- Takes the drive from an 11-tooth pinion in a servo's gear train and passes it to the shaft stub it is fixed on. Needed: 1,500 a year.
- Datum: the shoulder it rests on, z up.
- Driver: module 0.3, 20°, shift +0.4, on 8.1 mm centres, teeth from z -0.35 to 1.7 mm. Ratio 3.9:1.
- Stub: 4.015 mm across, 1.75 mm long, hollow (2 mm), entering from below. Its end must stay proud, as it is the thrust face.
- Opposite the driver, a 6.5 mm shaft collar stands 10 mm away, z 1.2 to 1.8.
- Another gear turns below z -0.3. The pocket round the wheel is 14 mm across.
- 0.42 N m at stall, in grease.

Forty-three teeth of module 0.3 give 3.9:1, and a shift of -0.4 keeps the 8.1 mm centres. The tips come to 13.26 mm, which passes the shaft collar with 0.12 mm to spare.

At stall the teeth carry 0.42 N m / 6.45 mm = 65 N. On a 1.6 mm face that is roughly 65 / (1.6 x 0.3 x 0.3) = 450 MPa of bending, too much for brass, so this is 16MnCr5, turned from bar, hobbed and case-hardened. The 1.6 mm also leaves 0.15 mm of the stub standing proud, and the driver's teeth overlap it at both faces.

The plain 4.0 mm bore is 0.015 mm tight on the stub, and that press alone carries the torque. Hardening moves a bore by about as much as such a fit allows, so it is ground afterwards. A 0.15 mm chamfer on the lower side guides the stub in.

CAD program (CadQuery, mm):

```python
"""Third wheel."""

import math
import cadquery as cq


class Teeth:
    def __init__(self, module, count, shift, backlash=0.008, topped=0):
        self.module = module
        self.count = count
        self.shift = shift
        self.backlash = backlash
        self.topped = topped  # taken off the tips, to keep a land on them

    @property
    def tip_d(self):
        return self.module * (self.count + 2 + 2 * self.shift) - 2 * self.topped

    @property
    def root_d(self):
        return self.module * (self.count - 2.5 + 2 * self.shift)


THIRD_WHEEL = Teeth(0.3, 43, -0.4)
PRESSURE_ANGLE = 20
MOUTH = 0.15
THIRD_STUB_D = 4
THIRD_WHEEL_W = 1.6


def polar(radius, degrees):
    return radius * math.cos(math.radians(degrees)), radius * math.sin(math.radians(degrees))


def toothed(teeth):
    """Involute outline with one tooth on +x."""
    angle = math.radians(PRESSURE_ANGLE)
    base, tip, root = teeth.module * teeth.count / 2 * math.cos(angle), teeth.tip_d / 2, teeth.root_d / 2
    thickness = math.pi / 2 + 2 * teeth.shift * math.tan(angle) - teeth.backlash / teeth.module

    def half_tooth(radius):
        roll = math.acos(min(base / radius, 1))
        return math.degrees(thickness / teeth.count + math.tan(angle) - angle - math.tan(roll) + roll)

    radii, pitch = [root + (tip - root) * k / 5 for k in range(6)], 360 / teeth.count
    outline = cq.Workplane("XY")
    for at in (k * pitch for k in range(teeth.count)):
        outline = (
            outline.spline([polar(r, at - half_tooth(r)) for r in radii])
            .threePointArc(polar(tip, at), polar(tip, at + half_tooth(tip)))
            .spline([polar(r, at + half_tooth(r)) for r in reversed(radii)])
            .threePointArc(polar(root, at + pitch / 2), polar(root, at + pitch - half_tooth(root)))
        )
    return outline.close()


teeth = THIRD_WHEEL
width = THIRD_WHEEL_W
bore = THIRD_STUB_D
entered_from_top = False

gear = toothed(teeth).extrude(width).faces(">Z").workplane(origin=(0, 0, 0)).hole(bore)

result = (
    gear.faces(">Z" if entered_from_top else "<Z")
    .edges("%CIRCLE")
    .edges(cq.selectors.RadiusNthSelector(0))
    .chamfer(MOUTH)
)
```
